- Carries a drone's flight controller on four soft mounts, so that its gyroscopes don't feel the airframe shake.
- Mounts: M3 tapped tops at (±41, ±14.5) mm from the centre, 0.15 N/mm each.
- Controller: 50 x 40 mm, 38 g, four M3 holes on a 30.5 mm square, screwed from below. Allow 5 g for all screws.
- The arms ring at about 30 Hz and the rotors turn at 72 Hz. The sprung mass should bounce at roughly half the arms' frequency.
- Room: posts of 7 mm diameter stand at (±33, ±30), and a key passes down at x = ±52. Leave 3 mm for movement.
- Made 30 times a year, for dry outdoor use.

Four mounts give 0.6 N/mm. With the 38 g controller, 5 g of screws and a 14 g plate, the natural frequency is √(600 / 0.057) / 2π = 16 Hz, about half the arms' 30 Hz.

The plate is 2 mm 6061-T6 sheet, laser-cut to 92 x 40 mm. That reaches 5 mm past the mounts' centres at the ends. It stops 6.5 mm short of the posts and 6 mm short of the key's line, so it can move freely.

A 24 mm hole in the middle and two 16 x 20 mm windows lighten it. They lie clear of all eight screw holes, so each screw still bears on full sheet. Having no bends keeps it flat under the controller.

The model, in CadQuery:

```python
"""Damped plate."""

import cadquery as cq

M3_CLEAR = 3.4
PLATE_T = 2
DAMPER_PITCH = (82, 29)
DAMPED_PLATE = (92, 40)
CONTROLLER_PITCH = 30.5


def square(pitch_x, pitch_y=None):
    return [(i * pitch_x / 2, j * (pitch_y or pitch_x) / 2) for i in (-1, 1) for j in (-1, 1)]


DAMPER_SPOTS = square(*DAMPER_PITCH)

windows = (
    cq.Workplane("XY")
    .rarray(58, 1, 2, 1)
    .rect(16, 20)
    .extrude(PLATE_T)
    .edges("|Z")
    .fillet(5)
)

plate = (
    cq.Workplane("XY")
    .box(*DAMPED_PLATE, PLATE_T, centered=(True, True, False))
    .edges("|Z")
    .fillet(5)
    .cut(windows)
    .faces(">Z")
    .workplane(origin=(0, 0, 0))
    .hole(2 * 12)
    .pushPoints(DAMPER_SPOTS + square(CONTROLLER_PITCH))
    .hole(M3_CLEAR)
)

result = plate
```
